The neutral pole of a ten-pole test switch must never be opened, so it needs a permanent connection between its two M5 studs, which stand 80 mm apart. It lies in a plastic channel 11 mm wide and 0.5 mm deep, and a nut on each stud clamps it and passes on the current: 20 A continuous, with at most 4 A/mm² at any section. The switch hangs in a steel box outdoors, out of the rain, and 4,000 are built a year with one such connection each.

A pole that is never opened needs no hinge, no spring and no joint between its studs, so this is one flat copper bar. It is pierced and blanked in one tool, then tinned against corrosion in damp air.

The bar is 10 mm wide, which leaves 0.5 mm on each side in the channel; the channel and the two studs keep it straight. Its ends are rounded about the stud holes.

The thickness follows from the narrowest place, beside a 5.5 mm hole, where I count the full current to be safe. With 1.5 mm there are (10 - 5.5) x 1.5 = 6.75 mm², or 3.0 A/mm². A 1 mm bar would have 4.5 mm² and run at 4.4 A/mm², over the limit. Between the holes the full 15 mm² carries only 1.3 A/mm².

CAD program (CadQuery, mm):

```python
"""Neutral bar."""

import cadquery as cq

CLEAR_M5 = 5.5
STUD_V = 40
POLE_W = 10
CLIP_T = 1.5

result = (
    cq.Workplane("XY")
    .slot2D(2 * STUD_V + POLE_W, POLE_W, 90)
    .extrude(CLIP_T)
    .pushPoints([(0, -STUD_V), (0, STUD_V)])
    .circle(CLEAR_M5 / 2)
    .cutThruAll()
)
```
